In a three-phase stepper motor with a 1.2° step, the rotor is built from four 12 mm wheels of these sheets, with ring magnets between them. Magnets make some wheels north and others south, and the teeth of the two kinds must stand exactly half a pitch apart. There is money for only one tool. Around the rotor lies a stator bore of 50 mm, to be cleared by 0.1 mm, with toothed poles whose gaps are 2 mm wide. On the axis is a 15.96 mm shaft with one keyway, 4 mm wide, its floor 6.5 mm from the axis. Together the sheets transmit 4.52 Nm to it. Each year takes 960,000 sheets.

A 1.2° step with three phases means 360 / (1.2 × 6) = 50 teeth, 7.2° apart. The outside is 49.8 mm, ground after bonding so that all wheels run true. The gaps match the stator's 2 mm, are 1.2 mm deep and have round bottoms. That leaves teeth about 1.1 mm wide at the tip.

The half-pitch shift comes from the tab in the bore. It stands a quarter pitch, 1.8°, off the middle of a tooth. Turn a sheet over on the same keyway and its teeth move by twice that, 3.6°, which is half a pitch. One progressive die thus makes both kinds of wheel, in 0.5 mm M400-50A.

The tab is 3.95 mm wide in the 4 mm keyway and stops 0.15 mm short of its floor, so the round bore does the centring. Shared among 96 sheets, the torque puts only about 6 N on each tab, even without adhesive.

The part in FreeCAD (millimetres):

```python
"""Rotor lamination. The tab stands a quarter pitch off a tooth, so that a sheet turned over is half a pitch out of step."""

import math

import FreeCAD as App
import Part
from FreeCAD import Vector

SHEET = 0.5
BORE_D = 50
AIR_GAP, ROTOR_TEETH, ROTOR_GAP_W, ROTOR_GAP_DEPTH = 0.1, 50, 2, 1.2
ROTOR_D = BORE_D - 2 * AIR_GAP
ROTOR_FIRST_GAP = 90 + 360 / ROTOR_TEETH / 4
ROTOR_BORE = 16
KEY_W, KEY_DEPTH, KEY_PLAY = 4, 1.5, 0.05


def polar(along, across, angle):
    """Point at a distance along and across the ray at the given angle."""
    a = math.radians(angle)
    return Vector(along * math.cos(a) - across * math.sin(a),
                  along * math.sin(a) + across * math.cos(a), 0)


def line(a, b):
    return Part.LineSegment(a, b).toShape()


def arc(a, b, c):
    return Part.Arc(a, b, c).toShape()


# Toothed rim, each gap with a round bottom
pitch = 360 / ROTOR_TEETH
r = ROTOR_D / 2
h = ROTOR_GAP_W / 2
bottom = r - ROTOR_GAP_DEPTH
mouth = math.sqrt(r**2 - h**2)
edges = []
for i in range(ROTOR_TEETH):
    a = ROTOR_FIRST_GAP + i * pitch
    p1 = polar(mouth, -h, a)
    p2 = polar(bottom + h, -h, a)
    p3 = polar(bottom + h, h, a)
    p4 = polar(mouth, h, a)
    edges += [
        line(p1, p2),
        arc(p2, polar(bottom, 0, a), p3),
        line(p3, p4),
        arc(p4, polar(r, 0, a + pitch / 2), polar(mouth, -h, a + pitch)),
    ]
rim = Part.Face(Part.Wire(edges))

# Bore with the key standing into it
rb = ROTOR_BORE / 2
x = (KEY_W - KEY_PLAY) / 2
y = rb - (KEY_DEPTH - 0.15)
root = math.sqrt(rb**2 - x**2)
f = 0.3
d = f * (1 - math.sqrt(0.5))
bore = Part.Face(Part.Wire([
    arc(Vector(-x, root, 0), Vector(0, -rb, 0), Vector(x, root, 0)),
    line(Vector(x, root, 0), Vector(x, y + f, 0)),
    arc(Vector(x, y + f, 0), Vector(x - d, y + d, 0), Vector(x - f, y, 0)),
    line(Vector(x - f, y, 0), Vector(-x + f, y, 0)),
    arc(Vector(-x + f, y, 0), Vector(-x + d, y + d, 0), Vector(-x, y + f, 0)),
    line(Vector(-x, y + f, 0), Vector(-x, root, 0)),
]))

up = Vector(0, 0, SHEET)
result = rim.extrude(up).cut(bore.extrude(up))
Part.show(result)
```
